We need the cross frame in a drone's tail that holds the foot of the fin's main spar; 40 a year. Measured from the fuselage's widest line, the shell's inside there is about 77 mm wide and reaches 37 mm down and 36 mm up. The spar, an 18 mm square tube, stands against the frame's front face on the centre line, from 29 mm below that line to 15 mm above. Over its foot the fin itself is 25 mm wide and passes through the deck. A separate slotted piece ahead of the frame takes the side load, so this one sees up to 170 N along the spar. Three 2.5 mm leads pass 17 mm left of centre, 4 mm above the line. It stays dry inside the shell.

The spar needs a broad flat face to be bonded to, and the shell needs a firm edge, so a flat plate does both. I cut it by laser from 4 mm plywood, which glues well to the aluminium spar and the ABS shell.

I leave the plate solid. A ring would lose the middle, which is where the spar sits. The tube's flat is about 15 mm wide and 44 mm high, so 170 N gives 170/660 = 0.26 MPa in the glue, which is low.

The outline follows the shell with 0.1 mm for glue at the rear face. The shell widens forward and the laser cuts square, so the gap grows to 0.4 to 0.6 mm at the front face; thickened epoxy fills it. A 30 mm slot from the top, down to 15 mm above the widest line, lets the 25 mm fin through with about 2 mm a side. One 10 mm hole passes the three leads, and leaves 3 mm of wood beside the spar's edge.

The part in CadQuery (millimetres):

```python
"""Fin spar frame, seen from the front: x to the right, y up, z forward.

The fuselage's widest line lies at y = 430, and the front face, which takes the spar, at z = 4.
"""

import math
import cadquery as cq

UPPER, LOWER = 1, -1
THROUGH = 600  # reach of a cut that goes right through
BOND = 0.15  # glue line under a formed skin
FIT = 0.1  # glue line, a side, between cut pieces

FIN_ROOT_Z, FIN_TE, FIN_HALF = 445, 1175, 14
FIN_SPAR = 18
FIN_SPAR_Y = -150
PARTING_Z = 430
SHELL = 1.2
LEAN = 3
FUSELAGE = tuple((*row, PARTING_Z, up, down) for *row, up, down in (
    (-312, 100, 263, 473, 3.5, 5), (-275, 101, 256, 477, 3.5, 5), (-235, 103, 250, 481, 3.5, 5), (-130, 104, 241, 488, 3.5, 5),
    (-40, 104, 240, 490, 3.5, 5), (120, 104, 240, 498, 3.5, 5), (240, 104, 246, 503, 3.5, 5), (330, 103, 260, 502, 3.4, 4.6),
    (450, 98, 288, 497, 3.2, 4), (680, 74, 338, 487, 2.8, 3), (920, 52, 376, 476, 2.5, 2.5), (1090, 34, 399, 463, 2.3, 2.3),
    (1140, 27, 406, 457, 2.2, 2.2)))
LIGHT_FRAME_T = 4
SPAR_FRAME_Y = FIN_TE + FIN_SPAR_Y + FIN_SPAR / 2 + FIT + LIGHT_FRAME_T  # rear face
KEY_WAY = (-17, 434, 10)


def row_at(rows, y):
    """The row at y, on curves that pass through the given rows and never overshoot them."""
    rates = [[(v - u) / (b[0] - a[0]) for u, v in zip(a, b)] for a, b in zip(rows, rows[1:])]
    slopes = [rates[0], *([2 * p * q / (p + q) if p * q > 0 else 0 for p, q in zip(a, b)] for a, b in zip(rates, rates[1:])), rates[-1]]
    k = min(max(sum(row[0] <= y for row in rows), 1), len(rows) - 1) - 1
    h = rows[k + 1][0] - rows[k][0]
    t = (y - rows[k][0]) / h
    return [(1 + 2 * t) * (1 - t) ** 2 * a + t * (1 - t) ** 2 * h * p + t * t * (3 - 2 * t) * b + t * t * (t - 1) * h * q
            for a, b, p, q in zip(rows[k], rows[k + 1], slopes[k], slopes[k + 1])]


def arch_point(row, side, inset, turn):
    """x and z on one half of a hull section; turn runs from 0 on the right to pi on the left. The sides lean in, for draft."""
    _, half, bottom, top, mid, full_above, full_below = row
    high, power = (top - mid - inset, 2 / full_above) if side > 0 else (mid - bottom - inset, 2 / full_below)
    rise = round(math.sin(turn), 12) ** power
    x = (half - inset - math.tan(math.radians(LEAN)) * high * rise) * math.copysign(abs(math.cos(turn)) ** power, math.cos(turn))
    return x, mid + side * high * rise


def arch(row, side, inset, steps=20):
    fine = [cq.Vector(*arch_point(row, side, inset, math.pi * (1 - math.cos(math.pi * k / 400)) / 2)) for k in range(401)]
    run = [0]
    for a, b in zip(fine, fine[1:]):
        run.append(run[-1] + (b - a).Length)
    points = [fine[0]]
    for k in range(1, steps):
        s = run[-1] * k / steps
        i = sum(r <= s for r in run) - 1
        points.append(fine[i] + (fine[i + 1] - fine[i]) * ((s - run[i]) / (run[i + 1] - run[i])))
    points.append(fine[-1])
    ways = [cq.Vector(-math.tan(math.radians(LEAN)), way * side).normalized() * (run[-1] / steps) for way in (1, -1)]
    return cq.Edge.makeSpline(points, tangents=ways, parameters=list(range(steps + 1)), scale=False)


def hoop(row, inset=0):
    """A whole hull section, drawn flat."""
    return cq.Wire.assembleEdges([arch(row, UPPER, inset), arch(row, LOWER, inset)])


def frame_outline(y, thickness):
    """A frame with its rear face at y, drawn flat."""
    front, rear = row_at(FUSELAGE, y - thickness), row_at(FUSELAGE, y)
    smaller = [max(a, b) if k == 2 else min(a, b) for k, (a, b) in enumerate(zip(front, rear))]
    return hoop(smaller, SHELL + FIT)


def make_fin_frame(y, thickness=LIGHT_FRAME_T):
    """The fin's spar is bonded to its front."""
    return (
        cq.Workplane("XY")
        .add(frame_outline(y, thickness))
        .toPending()
        .extrude(thickness)
        .moveTo(*KEY_WAY[:2])
        .circle(KEY_WAY[2] / 2)
        .cutBlind(thickness)
        .moveTo(0, FIN_ROOT_Z - BOND + THROUGH / 2)
        .rect(2 * FIN_HALF + 2, THROUGH)
        .cutBlind(thickness)
    )


result = make_fin_frame(SPAR_FRAME_Y)
```
